Process gas, including oxygen and tetrafluoromethane, has to get from a mixing block to an inlet under the far front corner of a vacuum chamber. The flow is about 200 sccm, and the line is pumped out along with the chamber. Both ends are compression fittings for 1/4 inch (6.35 mm) tube.

Take the bottom of the mixing block's socket as datum; it opens upward. The chamber's socket opens downward, and its bottom lies 496 mm to the left, 270 mm forward and 106.5 mm higher. Each nut covers the first 15 mm of tube. A control plate stands across the way, its top edge 43 mm above the datum, and the chamber's underside is at 116.5 mm. Forty a year are needed, clean enough for oxygen.

The route has to rise over the control plate and stay under the chamber. Its level run is set 55 mm above the datum, which leaves 9 mm between tube and plate.

From there the shortest way is also the simplest: one straight diagonal of 565 mm between the two vertical legs. That takes two right-angle bends. Following the cabinet's walls would take a third bend and a longer tube.

The bends have a 14.3 mm centre-line radius. Straight tube of 41 mm remains at the block and 37 mm at the chamber, so each nut has its 15 mm and can slide back more than 20 mm.

The tube is 316L with a 0.9 mm wall. It suits swaged compression joints and these gases, and the 4.55 mm bore is ample for so small a flow. It is bent from one piece, with no joint along the way to leak, then cleaned so that no dirt or oil is left for the oxygen.

The part in FreeCAD (millimetres):

```python
"""Long feed pipe."""

import math

import FreeCAD as App
import Part
from FreeCAD import Vector

Z = Vector(0, 0, 1)
BOTH = (-1, 1)
HOSE_Z = 1165
GAS_X = 248
GAS_Z = 733
ROOM_H = 533
WALL = 25
CHAMBER_Z = HOSE_Z
BOX_Z = ROOM_H / 2 + WALL
DECK = CHAMBER_Z - BOX_Z
LANCE_X = 295
LANCE_Y = 725
GAS_TUBE, GAS_WALL, GAS_BEND = 6.35, 0.9, 14.3  # 1/4 inch tube
GAS_SOCKET = 10
BLOCK_H = 38
INLET_H = 24
TRAY_Z = GAS_Z - INLET_H
SOLENOID_PORTS = 9
MIXER_Y = 484
MIXER_ROW = 20
MIXER_OUT = LANCE_X - GAS_X
FEED_PIPE_Z = 812


MIXER_OUTLETS = [Vector(GAS_X + side * MIXER_OUT, MIXER_Y - MIXER_ROW - SOLENOID_PORTS, TRAY_Z + BLOCK_H) for side in BOTH]


def feed_pipe_corners(outlet, x):
    """From the mixing block to the connector under a lance."""
    start = outlet + Z * GAS_SOCKET
    return [Vector(*point) - start for point in (tuple(start), (start.x, start.y, FEED_PIPE_Z), (x, LANCE_Y, FEED_PIPE_Z), (x, LANCE_Y, DECK - GAS_SOCKET))]


def bent_path(corners, radius):
    """A line through the corners, with an arc in each right-angled bend."""
    edges = []
    start = corners[0]
    for before, corner, after in zip(corners, corners[1:], corners[2:]):
        back = (before - corner).normalize()
        ahead = (after - corner).normalize()
        arc_start = corner + back * radius
        arc_middle = corner + (back + ahead) * (radius * (1 - math.sqrt(0.5)))
        arc_end = corner + ahead * radius
        edges.append(Part.LineSegment(start, arc_start).toShape())
        edges.append(Part.Arc(arc_start, arc_middle, arc_end).toShape())
        start = arc_end
    edges.append(Part.LineSegment(start, corners[-1]).toShape())
    return Part.Wire(edges)


def round_bar(path, radius, start, direction):
    """A solid round bar along the path."""
    profile = Part.Wire([Part.makeCircle(radius, start, direction)])
    return path.makePipeShell([profile], True, False)


corners = feed_pipe_corners(MIXER_OUTLETS[0], -LANCE_X)
d = GAS_TUBE
wall = GAS_WALL
radius = GAS_BEND

path = bent_path(corners, radius)
direction = corners[1] - corners[0]
outside = round_bar(path, d / 2, corners[0], direction)
bore = round_bar(path, d / 2 - wall, corners[0], direction)
tube = outside.cut(bore)

result = tube
Part.show(result)
```
